An air cylinder under a lifting arm pushes the arm up through a pin. A pair of these pieces, one on each side of the arm, holds that pin.

- Arm: steel tube, 80 deep and 50 wide, weldable. Datum: its pivot and centre line.
- Pin: 35 in diameter, 642 along the arm and 160 below its centre line.
- The cylinder's rod end sits between the two pieces; with its spacers it fills 49 of the arm's 50 mm.
- The force stays within about 1 degree of the arm's direction. The pair carries 16 kN of push in work, and up to an estimated 37 kN of pull if the load is suddenly lost.
- Pin holes must line up across the pair.
- 120 pieces a year.

The force runs along the arm but 160 mm below it, so each lug works as a short lever bending in its own plane. A flat plate standing in that plane is the stiffest simple shape. It is laser-cut from 8 mm S355 and welded flat on the tube's side.

The outline is a 30 mm radius round the pin, widening to 131 at the top. The top edge lies on the arm's centre line, so 40 mm of plate overlaps the tube for welding.

At the tube's underside the plate is about 117 wide. With 8 kN per lug and a 120 mm lever, it bends at about 53 MPa. The sudden pull of 18.5 kN gives about 122 MPa there, and 92 MPa in the steel beside the pin hole.

Both lugs are bored in line after welding. Small 0.5 mm chamfers lead the pin in.

CAD program (build123d, mm):

```python
"""Arm lug."""

import math
from build123d import *

LIFT_PIN = (642, -160)  # the cylinder rod's pin: x along the arm from its pivot, y up from its centre line
LUG_T = 8
LEAD = 0.5
ARM_LUG_FROM = LIFT_PIN[0] - 75
ARM_LUG_TO = LIFT_PIN[0] + 40
ARM_LUG_TOP = -8
ARM_LUG_R = 30
LIFT_ROD_PIN = 35
TILT_CYLINDER_PIN = 16


def round_about(*corners):
    """A plate's outline, anticlockwise round circles (x, y, r); r = 0 is a sharp corner."""
    flanks = []
    for (xa, ya, ra), (xb, yb, rb) in zip(corners, corners[1:] + corners[:1]):
        out = math.atan2(yb - ya, xb - xa) - math.acos((ra - rb) / math.hypot(xb - xa, yb - ya))
        normal = Vector(math.cos(out), math.sin(out))
        flanks.append((Vector(xa, ya) + normal * ra, Vector(xb, yb) + normal * rb))
    edges = []
    for (start, end), (following, _) in zip(flanks, flanks[1:] + flanks[:1]):
        edges.append(Edge.make_line(start, end))
        if (following - end).length > 1e-6:
            edges.append(Edge.make_tangent_arc(end, end - start, following))
    return Face(Wire(edges))


def pin_mouths(builder):
    """Both edges of each pin's hole in a plate."""
    return builder.edges().filter_by(GeomType.CIRCLE).filter_by(lambda e: e.is_closed and 2 * e.radius > TILT_CYLINDER_PIN - 1)


with BuildPart() as lug:
    extrude(round_about((*LIFT_PIN, ARM_LUG_R), (ARM_LUG_TO, ARM_LUG_TOP, 8), (ARM_LUG_FROM, ARM_LUG_TOP, 8)), LUG_T)
    with Locations(LIFT_PIN):
        Hole(LIFT_ROD_PIN / 2)
    chamfer(pin_mouths(lug), LEAD)

result = lug.part
```
